The bearing that locates a saw's output shaft slides into an iron housing and has to be kept there.
- Datum: the housing's machined face, flush with the bearing's outer ring. It is the end of a cast boss, 69.3 mm in diameter there, with free room round it.
- Bearing 6204: 47 mm outside; its bore in the housing has a lead-in up to 48.2 mm. Beyond that the iron is solid and can be drilled 13 mm deep.
- The wheel's hub turns through the middle. It is about 40 mm in diameter within 3 mm of the datum.
- The wheel's web passes 11 mm from the datum.
- Only the outer ring may be touched.
- Axial push of the shaft at rated motor torque: up to 300 N.
- Dry, some dust. 2,000 a year.

A flat ring does the job, so it is laser cut from 3 mm S235 and needs no turning. Its bore of 43 mm overlaps the bearing's outer ring by 2 mm all round. It leaves more than 1 mm to the turning hub, and keeps off the bearing's inner ring.

The outside is 70 mm. It stands about 0.35 mm past the 69.3 mm face all round, where it meets nothing, and the screw heads lie wholly over the iron. That leaves a band 13.5 mm wide for three M4 countersunk screws on a 58 mm circle. Their 9 mm heads keep 3 mm of steel on the inside and 1.5 mm on the outside. At 300 N each screw holds 100 N, far below what M4 carries. The countersinks also centre the ring, so the gap round the hub stays even without a spigot.

After cutting, the holes are countersunk, and the ring is tumbled and blackened.

CAD program (OpenSCAD, mm):

```openscad
// Output cap.

$fn = 192;

eps = 0.01;

output_cap_d = [43, 70];
output_cap_t = 3;
output_cap_r = 29;
screw_d = 4;
clear = 4.5;
countersink = 2.24;  // ISO 10642, in diameters

// A clearance hole up along z, with its countersink at the bottom.
module countersunk(d, depth) {
    translate([0, 0, -eps])
        cylinder(d = clear, h = depth + 2 * eps);
    rotate_extrude()
        polygon([
            [0, -eps],
            [countersink * d / 2, -eps],
            [countersink * d / 2, 0],
            [d / 2, 0.62 * d],
            [0, 0.62 * d]
        ]);
}

translate([0, 0, -output_cap_t])
    difference() {
        cylinder(d = output_cap_d[1], h = output_cap_t);
        translate([0, 0, -eps])
            cylinder(d = output_cap_d[0], h = output_cap_t + 2 * eps);
        for (a = [90, 210, 330])
            rotate([0, 0, a])
                translate([output_cap_r, 0, 0])
                    countersunk(screw_d, output_cap_t);
    }
```
